The rear of a hot vacuum chamber rests on a bracket near the back of a cabinet whose floor is only 1 mm sheet. A beam under the bracket must carry it. Datum: the floor's upper face at the inner face of the side wall; x across, y forward from the cabinet's rear face (mm).
- Load: about 130 N downward, half of the chamber and its contents.
- The bracket's foot, 74 wide, sits on the beam at y = 40 to 64. Its two M5 screws come up through the floor at x = 212 and 248, y = 49.
- The beam may join the floor, the side wall at x = 0 and a partition at x = 460.
- In one corner a plate 4 thick covers x = 0 to 45, y = 3 to 46. The partition has a floor flange 14 wide and 1 thick, and so has the side wall from y = 49 on.
- Room: y = 21 to 67, height 26; insulating board lies in front and above.
- Make 2,000 a year.

130 N in the middle of a 460 mm span would make a 1 mm floor sag, so the beam needs height, and the insulation allows 26 mm. I fold an angle from 1.5 mm DC01 with a web 25 high and a foot 30 wide. The foot is spot-welded to the floor and gives the bracket a flat seat.

With its ends simply supported, and the floor only keeping the foot from bending sideways, the angle has a second moment of about 4,700 mm⁴. It sags 130 × 460³ / (48 × 210,000 × 4,700) = 0.27 mm. At the screw holes 4,380 mm⁴ is left, and the stress is 65 × 212 × 18 / 4,380 = 57 MPa, low for this steel.

At both ends the lowest 5 mm is cut away for 46 mm. This clears the 4 mm corner plate and the flanges of both walls, while 20 mm of web runs on to the walls and is welded there.

The screw holes are 6.6 mm for M5, because the beam is welded in before the screws are fitted and may sit slightly off.

CAD program (build123d, mm):

```python
"""Floor beam. Carries the rear of the chamber. Its foot is spot-welded to the floor; its web runs on past the corner plate to the side wall, and to the partition.
The origin is the middle of its length, at the web's front face and the floor's upper face: x = 230, y = 66.5 from the brief's datum."""

from build123d import *

DEPTH = 360
MID_X = 231
SHEET = 1
PARTITION_X = 2 * MID_X  # the partition's far face, from the side wall's outer face
CLEAR = {3: 3.4, 3.5: 4, 4: 4.5, 5: 5.5, 6: 6.6, 10: 11, 16: 16.3}  # clearance holes by thread
CORNER, CORNER_T = 45, 4  # the plates in the corners that take feet and hinges
ROOM_D = 300
BACK_T = 3
RIM = 7
BACK_Y = DEPTH + RIM - ROOM_D - BACK_T  # outer face of the chamber's back
BRACKET_HOLES = 36
BRACKET_SCREW_Y = 49
BEAM_T, BEAM_H, BEAM_FOOT, BEAM_Y = 1.5, 25, 30, BACK_Y + 2.5  # the angle under the bracket
UP = (Align.CENTER, Align.CENTER, Align.MIN)
CUT = Mode.SUBTRACT


def bent(points, t, r=None):
    """Section of folded sheet: the points follow one face, the metal lies to their left, r is the inside radius."""
    r = r or t
    line = [Vector(p) for p in points]
    ways = [(b - a).normalized() for a, b in zip(line, line[1:])]
    lefts = [Vector(-way.Y, way.X) for way in ways]
    other = [p + (a + b) * (t / (1 + a.dot(b))) for p, a, b in zip(line, lefts[:1] + lefts, lefts + lefts[-1:])]
    with BuildSketch() as section:
        Polygon(*line, *other[::-1], align=None)
        for k in range(1, len(line) - 1):
            outer, inner = (line[k], other[k]) if ways[k - 1].cross(ways[k]).Z > 0 else (other[k], line[k])
            fillet(section.vertices().sort_by_distance(outer)[0], r + t)
            fillet(section.vertices().sort_by_distance(inner)[0], r)
    return section.sketch


span = PARTITION_X - 2 * SHEET
with BuildPart() as beam:
    extrude(Plane.YZ * bent([(-BEAM_FOOT, 0), (0, 0), (0, BEAM_H)], BEAM_T), span / 2, both=True)
    with GridLocations(span, 0, 2, 1):
        Box(2 * (CORNER + SHEET), 2 * BEAM_FOOT, CORNER_T + SHEET, align=UP, mode=CUT)
    with Locations((0, BRACKET_SCREW_Y - BEAM_Y)), GridLocations(BRACKET_HOLES, 0, 2, 1):
        Hole(CLEAR[6] / 2)  # wide for M5, as the beam is welded in

result = beam.part
```
